Needed 3,000 times a year, this is the front half of a desk robot's left upper arm. Sizes are from the shoulder roll axis, which runs front to back, and from the plane where the rear half meets it. The shoulder servo is 20 wide and reaches 30 down; its front face is 14 forward, with a 12 mm boss 2 high and M2 threads 8 down, ±6.5. From 20 down that face steps back to 6.5 forward, for two plugs 10.8 forward and 4.4 to either side; their flat leads turn to the rear past the servo's tail, 32.4 down. The shoulder's cheek begins 16.9 forward. Its fixing lugs, rounded to 2.3 radius, are centred 17.7 toward the body, 7.3 above and below the axis, and occupy 9.4 to 16.9 forward. Below them, 21 to 23 down, the shoulder's wall comes to about 19 toward the body. The arm swings from hanging to 150° outward. The elbow axis is parallel, 58 down: the forearm there has a 16 radius, is 16 thick on this side and swings 80° both ways, with a 20 mm idler disc 16.9 to 19 forward, whose screw has a 5.6 mm head that stands out to 21.3. The halves are joined 33 down, by a screw from the front 16.4 inboard and one from behind 14.2 outboard. Blocked joints give 1.5 N m.

The shoulder end fits inside one fork and the elbow end is itself a fork, so the shell steps from 16 to about 24 mm deep between them. It is an ABS injection moulding with 1.8 mm walls.

The lugs decide the shoulder's outline. They end 15.4 from the axis, so a flat side at 16 would strike them with the arm hanging. I set the inboard side at 13.6. The rounded top keeps to 16, while the lugs' nearest points are 16.8 away, so the arm also clears them as it rises.

A 12.1 bore, two M2 screws and a notched rib hold the servo. At the elbow the cheek's inner face is 16.9 forward, and the idler sits in a 20.1 pocket behind a closed skin. A 1.5 mm wall closes the shell above the forearm, about 1 mm clear of it.

One screw shows in front. The other enters a post with a spigot from behind.

CAD program (build123d, mm):

```python
"""Upper arm front left. The origin is on the shoulder roll axis, in the plane where the halves meet; X is down, Y outward, Z forward."""

import math
from bisect import bisect
from functools import cache
from itertools import accumulate
from build123d import *

WALL = 1.8
RIB = 1.2
DRAFT = 1.2  # degrees, on skins
RIB_DRAFT = 0.55  # degrees, on ribs, posts and pockets
GAP = 0.9  # between shells that move on each other
FIT = 0.05  # a side, round what a moulding holds
UPPER_ARM = 58
SERVO_TAIL = 30
SERVO_HALF_W = 10
SERVO_FACE = 14
SERVO_BOSS_D = 12
SOCKET_Y = 4.4
PLUG_W = 7
PLUG_T = 3.4
CRADLE_X = 17.5  # the notched rib that clocks the case
SERVO_HOLES = [(8, 6.5), (8, -6.5)]
CASE_SEAT = 15.7
CASE_HEAD_D = 4
M2_CLEAR = 2.2
SERVO_PAD = [(-7.5, -7.5, 7), (11, -9.2, 2.5), (11, 9.2, 2.5), (-7.5, 7.5, 7)]
BARREL = 16  # half the width of a link over its servo
CHEEK = BARREL + GAP  # the inner face of a fork
HORN_TOP = 19
HORN_D = 20
HORN_PCD = 14
HORN_HOLES = [(a * HORN_PCD / 8 ** 0.5, b * HORN_PCD / 8 ** 0.5) for a in (1, -1) for b in (1, -1)]
HORN_SCREW_ROOM, M3_CLEAR, LINK_SEAT, DISH_D = 7, 3.2, HORN_TOP + 2, 20.2  # the plate on a horn, and the dish for its screws' heads
SOCKET_D, SOCKET_LEDGE = 22.8, 0.8  # the ring round it
PILOT_D, CLEAR_D, WELL_D, POST_D, SPIGOT_D, SPIGOT = 1.7, 2.4, 4.7, 4.6, 4, 1
PILOT_REACH = 17.5  # as far as a core pin may stand
WELL_SEAT = 2.6  # from where two bosses meet to the screw's head
TIE = 7  # how far a boss may reach to the side wall that it is joined to
CABLE_D, CABLE_W, CABLE_PINCH = 1.5, 4.5, 0.2  # flat, three cores of 22 AWG
CABLE_GRIP, CABLE_WAY = CABLE_D - CABLE_PINCH, CABLE_W + 0.2
PLUG_WAY_L, PLUG_WAY_W = PLUG_W + 0.6, PLUG_T + 0.6
ARM_ROWS = [(-16, -13.6, 16, BARREL, 5.5, 6, 6), (9, -13.6, 16, BARREL, 5.5, 6, 6), (15, -15, 16.3, BARREL, 6, 6, 6), (21.5, -18, 17.8, BARREL, 7, 7, 6), (30, -21.4, 19.5, 20.4, 10, 11, 9.5), (37, -20, 17.8, 23.4, 11, 11, 9), (45, -17, 16.4, 24.4, 11, 11, 7.5), (UPPER_ARM, -15.5, 15.5, 24.2, 8.5, 8.5, 6.5), (73, -15, 15, 23.8, 7, 7, 6.5)]
ARM_ENDS = (13.6, 16, 6), (15, 15, 6.5)
ARM_WINDOW = [(35.3, -28, 0), (40.9, -4, 14), (40.9, 4, 14), (35.3, 28, 0), (90, 28, 0), (90, -28, 0)]
ARM_SCREW_FRONT = (33, -16.4)
ARM_SCREW_BACK, ARM_CABLE_X = (33, 14.2), 32.4


def tan(degrees):
    return math.tan(math.radians(degrees))


def through(rows):
    """The curve through rows (x, values ...) that never overshoots them."""
    xs = [r[0] for r in rows]
    rates = [[(v - u) / (b[0] - a[0]) for u, v in zip(a[1:], b[1:])] for a, b in zip(rows, rows[1:])]
    slopes = [rates[0], *([2 * p * q / (p + q) if p * q > 0 else 0 for p, q in zip(a, b)] for a, b in zip(rates, rates[1:])), rates[-1]]

    def at(x):
        k = min(max(bisect(xs, x) - 1, 0), len(rows) - 2)
        h = xs[k + 1] - xs[k]
        t = min(max((x - xs[k]) / h, 0), 1)
        return [(1 + 2 * t) * (1 - t) ** 2 * a + t * (1 - t) ** 2 * h * p + t * t * (3 - 2 * t) * b + t * t * (t - 1) * h * q
                for a, b, p, q in zip(rows[k][1:], rows[k + 1][1:], slopes[k], slopes[k + 1])]

    return at


def stations(rows, ends, wall=0.0):
    """Evenly spaced sections (x, y0, y1, height, three corner sizes, lean along x) of a body inset by wall, its ends rounded."""
    at, first, last = through(rows), rows[0][0] + wall, rows[-1][0] - wall
    ball = [(wall * math.sin(k * math.pi / 16), wall * math.cos(k * math.pi / 16)) for k in range(-6, 7)]
    fine = []
    for k in range(241):
        x = first + (last - first) * (1 - math.cos(k * math.pi / 240)) / 2
        near = [(at(x + dx), dy) for dx, dy in ball]
        sizes = [min(way * r[i] - dy for r, dy in near) for i, way in enumerate((-1, 1, 1))]
        corners, lean = [max(r - wall, 0.5) for r in at(x)[3:]], 0
        for way, depth, radii in ((1, x - first, ends[0]), (-1, last - x, ends[1])):
            for i, r in enumerate(max(r - wall, 0.5) for r in radii):
                left = math.sqrt(r * r - max(r - depth - 0.07, 0) ** 2)
                sizes[i] -= r - left
                share = min(corners[i] / r, 1)
                corners[i] += (left / r - 1) * r * share ** 3 if share < 1 else left - r
            lean += way * max(1 - depth / max(*radii, 6), 0)
        across = (1 + ((corners[0] + corners[1]) / (0.92 * (sizes[0] + sizes[1]))) ** 8) ** (-1 / 8)
        rise = (1 + (corners[2] / (0.9 * sizes[2])) ** 8) ** (-1 / 8)
        fine.append((x, -sizes[0], sizes[1], sizes[2], corners[0] * across, corners[1] * across, corners[2] * rise, lean))
    run = [0, *accumulate(math.hypot(b[0] - a[0], max(abs(v - u) for u, v in zip(a[1:4], b[1:4]))) for a, b in zip(fine, fine[1:]))]
    count, along = min(max(round(run[-1] / 2.6), 20), 44), through([(s, *f) for s, f in zip(run, fine)])
    return [along(run[-1] * k / count) for k in range(count + 1)]


def body(rows, ends, wall=0.0, line=None):
    """A drafted half body on z = 0, lofted through rows; with wall, the room inside it, open below. It follows line if one is given."""
    sections, floor, slope = [], -1.0 if wall > 0 else 0.0, tan(DRAFT)
    path = line and Edge.make_spline(line)
    for x, y0, y1, h, r0, r1, rise, lean in stations(rows, ends, wall):
        sides = [[(y + way * (inset + slope * z), z) for inset, z in ((0, floor - 1), (0, h - rise), (0, h - 0.57 * rise), (0.57 * r, h), (r, h))]
                 for y, way, r in ((y0, 1, r0 - slope * h), (y1, -1, r1 - slope * h))]
        centre, ahead = (path @ (x / path.length), path % (x / path.length)) if line else (Vector(x, 0), Vector(1, 0))
        points = [centre + ahead * (lean * slope * z) + Vector(-ahead.Y * y, ahead.X * y, z) for y, z in sides[0] + sides[1][::-1]]
        arch = Edge.make_bspline(points, [0, 0, 0, *range(8), 7, 7, 7], 3)
        sections.append(Wire([arch, Edge.make_line(points[-1], points[0])]))
    return Solid.make_loft(sections).cut(Solid.make_box(800, 800, 5, Plane((-400, -400, floor - 5)))).solid()


def outline(points, grow=0.0, z=0.0):
    """The closed outline through corners (x, y, radius), moved outward by grow."""
    corners = [Vector(p[0], p[1], z) for p in points]
    turn = math.copysign(1, sum(a.X * b.Y - a.Y * b.X for a, b in zip(corners, corners[1:] + corners[:1])))
    edges, ends = [], []
    for k, corner in enumerate(corners):
        a, b = (corner - corners[k - 1]).normalized(), (corners[(k + 1) % len(corners)] - corner).normalized()
        bend = math.atan2(a.cross(b).Z, a.dot(b))
        corner += Vector(a.Y + b.Y, -a.X - b.X) * (turn * grow / (1 + a.dot(b)))
        r = points[k][2] and max(points[k][2] + grow * turn * math.copysign(1, bend), 0.2)
        reach = r * abs(math.tan(bend / 2))
        ends.append((corner - a * reach, corner + (b - a).normalized() * (r / math.cos(bend / 2) - r), corner + b * reach))
    for k, (start, middle, end) in enumerate(ends):
        if (start - ends[k - 1][2]).length > 1e-6:
            edges.append(Edge.make_line(ends[k - 1][2], start))
        if points[k][2]:
            edges.append(Edge.make_three_point_arc(start, middle, end))
    return Wire(edges)


def prism(points, z0, z1, grow=0.0, draft=RIB_DRAFT):
    """An outline, true at z0, drawn to z1; with a positive draft it narrows toward +z."""
    block = Solid.extrude(Face(outline(points, grow, z0)), (0, 0, z1 - z0))
    sides = [f for f in block.faces() if abs(f.normal_at().Z) < 0.5]
    return block.draft(sides, Plane.XY.offset(z0), draft) if draft else block


def rect(x0, y0, x1, y1, r=0.0):
    return [(x0, y0, r), (x1, y0, r), (x1, y1, r), (x0, y1, r)]


def moved(points, x=0.0, y=0.0, angle=0.0):
    """Corners turned by angle about the origin, then shifted."""
    c, s = math.cos(math.radians(angle)), math.sin(math.radians(angle))
    return [(x + p[0] * c - p[1] * s, y + p[0] * s + p[1] * c, *p[2:]) for p in points]


def peg(x, y, d, z0, z1, draft=RIB_DRAFT):
    """A round of diameter d at z0, drawn to z1; with a positive draft it narrows toward +z."""
    low, high = sorted([(z0, d / 2), (z1, d / 2 - (z1 - z0) * tan(draft))])
    base = Plane((x, y, low[0]), x_dir=(0.6, 0.8, 0), z_dir=(0, 0, 1))
    return Solid.make_cone(low[1], high[1], high[0] - low[0], base) if draft else Solid.make_cylinder(d / 2, high[0] - low[0], base)


def turned(profile):
    """The solid of a profile (r, z) about z."""
    return Solid.revolve(Face(Wire.make_polygon([(r, 0, z) for r, z in profile])), 360, Axis.Z)


def cut(*tools):
    add(tools, mode=Mode.SUBTRACT, clean=False)


def join(*shapes):
    add(shapes, clean=False)


@cache
def arm_form(wall=0.0):
    return body(ARM_ROWS, ARM_ENDS, wall)


def boss(x, y, d, meet, toward, corner):
    """A boss from the shell's wall down to meet: free, or joined to the side wall toward that angle, or filling the corner to its left as well."""
    if toward is None:
        return peg(x, y, d, meet or -2, 60, -RIB_DRAFT)
    r = d / 2
    shape = [(-r, -r, r), (TIE, -r, 0), (TIE, TIE, 0), (-r, TIE, 0)] if corner else [(-r, -r, r), (TIE, -r, 0), (TIE, r, 0), (-r, r, r)]
    return prism(moved(shape, x, y, toward), meet or -2, 60, 0, -RIB_DRAFT)


def post(x, y, meet=0.0, toward=None, corner=False):
    """The boss for a screw's thread."""
    return boss(x, y, POST_D, meet, toward, corner)


def spigot(x, y, meet=0.0):
    return peg(x, y, SPIGOT_D, meet + 0.5, meet - SPIGOT, -3)


def pilot(x, y, top, meet=0.0):
    return peg(x, y, PILOT_D + 0.1, meet - 2, top)


def cored(room, x, y, meet=0.0):
    """The pilot that cores a post up to the ceiling of the room, or as far as a pin may stand."""
    ceiling = max(p.Z for p, _ in room.find_intersection_points(Axis((x, y, 0), (0, 0, 1))))
    return pilot(x, y, min(ceiling - 0.7, meet + PILOT_REACH), meet)


def well(x, y, meet=0.0, toward=None, corner=False):
    """The boss for a screw's head."""
    return boss(x, y, WELL_D + 2 * RIB, meet, toward, corner)


def well_holes(x, y, meet=0.0):
    """The counterbore for the spigot, the clear hole, and the well that the driver goes down."""
    mouth, r = SPIGOT_D / 2 + FIT, WELL_D / 2
    return Pos(x, y, meet) * turned([(0, -1), (mouth + 0.1, -1), (mouth, SPIGOT + 0.1), (CLEAR_D / 2, SPIGOT + 0.1), (CLEAR_D / 2, WELL_SEAT), (r, WELL_SEAT), (r + 70 * tan(RIB_DRAFT), 70), (0, 70)])


def bulkhead(window, thick=1.5):
    """The wall that closes a shell along the window of a fork."""
    return prism(window, -2, 40, thick, -RIB_DRAFT).cut(prism(window, -3, 41, -0.3))


def cradle(x, y, angle, reach, half=SERVO_HALF_W, top=SERVO_FACE):
    """A rib across the servo whose axis is at (x, y), notched for its case; reach is (right, left) of the case's middle."""
    rib = prism(moved(rect(CRADLE_X - RIB / 2, -reach[0], CRADLE_X + RIB / 2, reach[1]), x, y, angle), -2, 45, 0, -RIB_DRAFT)
    notch = prism(moved(rect(0, -half - FIT, SERVO_TAIL, half + FIT), x, y, angle), min(top, SERVO_FACE), -3)
    return rib.cut(notch if top <= SERVO_FACE else prism(moved(rect(0, -half - FIT, SERVO_TAIL, half + FIT), x, y, angle), -3, 50, 0.15))


def seat(x, y, angle=0.0):
    """The pad that the servo's face is screwed to."""
    return prism(moved(SERVO_PAD, x, y, angle), SERVO_FACE, BARREL - 1, 0, -RIB_DRAFT)


def case_hole(top=CHEEK):
    """The hole for a screw into the servo's face, with its spot face."""
    r, spot = M2_CLEAR / 2, CASE_HEAD_D / 2 + 0.15
    return turned([(0, SERVO_FACE - 0.5), (r, SERVO_FACE - 0.5), (r, CASE_SEAT), (spot, CASE_SEAT), (spot, top), (0, top)])


def servo_holes(x, y, angle=0.0):
    """The pilot for the servo's round boss, with its lead-in, and the holes for its two screws."""
    r = SERVO_BOSS_D / 2 + FIT
    bore = turned([(0, SERVO_FACE - 1), (r + 1.3, SERVO_FACE - 1), (r, SERVO_FACE + 0.3), (r, BARREL + 1), (0, BARREL + 1)])
    return [Pos(x, y) * bore, *[Pos(*p) * case_hole() for p in moved(SERVO_HOLES, x, y, angle)]]


def keyhole(x, y, plug, grip, z0, z1):
    """An opening for a plug at (x, y), with the slot that grips its lead; both are rectangles about that point."""
    return [prism(moved(corners, x, y), z0, z1, 0, -RIB_DRAFT) for corners in (rect(*plug, 1), rect(*grip, 0.6))]


def socket_ring(x, z0, grow=0.0):
    return peg(x, 0, SOCKET_D + 2 * grow, z0, 30, -DRAFT)


def socket(x, idler, grow=0.0, solid=None):
    """The ring in a cheek round a horn, or round an idler, which gets a ledge; between the two x of solid it reaches the cheek's rim."""
    ring = socket_ring(x, CHEEK - 1, grow)
    if solid:
        ring = ring.fuse(prism(rect(solid[0], -20, solid[1], 20), CHEEK - 1, 30, 0, -RIB_DRAFT))
    return ring.cut(peg(x, 0, HORN_D - 2 * SOCKET_LEDGE, CHEEK - 2, 31, DRAFT)) if idler else ring


def socket_pocket(x):
    return peg(x, 0, HORN_D + 2 * FIT, HORN_TOP, CHEEK - 3, 1.5)


def dish(x, top=30):
    return peg(x, 0, DISH_D, LINK_SEAT, top, -DRAFT)


def plate_holes(x):
    """The holes in the plate on a horn: for the horn's own screw, and for the four that hold the link."""
    return [peg(x + u, v, d, HORN_TOP - 1, LINK_SEAT + 1, 0) for u, v, d in [(0, 0, HORN_SCREW_ROOM), *[(*p, M3_CLEAR) for p in HORN_HOLES]]]


def horn_seat(x):
    return [socket_pocket(x), dish(x), *plate_holes(x)]


def arm_window():
    return prism(ARM_WINDOW, -2, CHEEK)


@cache
def upper_arm_half(front):
    head, thread = (ARM_SCREW_FRONT, ARM_SCREW_BACK) if front else (ARM_SCREW_BACK, ARM_SCREW_FRONT)
    with BuildPart() as room:
        join(arm_form(WALL))
        cut(seat(0, 0), cradle(0, 0, 0, (25, 25), top=30), bulkhead(ARM_WINDOW), socket(UPPER_ARM, front))
        cut(*[kind(x, y, 0, 0 if y > 0 else -90, True) for kind, (x, y) in ((well, head), (post, thread))])
    with BuildPart() as part:
        join(arm_form())
        cut(room.part)
        join(spigot(*thread))
        cut(arm_window(), *servo_holes(0, 0), well_holes(*head), cored(arm_form(WALL), *thread))
        if front:
            cut(socket_pocket(UPPER_ARM))
        else:  # both horns of an arm lie at its back
            w, grip, reach = PLUG_WAY_W / 2, CABLE_GRIP / 2, SOCKET_Y + CABLE_WAY / 2
            cut(*horn_seat(UPPER_ARM))
            cut(*keyhole(ARM_CABLE_X, 0, (-1.2, -w, PLUG_WAY_L - 1.2, w), (-grip, -reach, grip, reach), 13, 30))
    return part.part


side = 1
shape = upper_arm_half(True)
side = side

result = shape if side > 0 else shape.mirror(Plane.XZ)
```
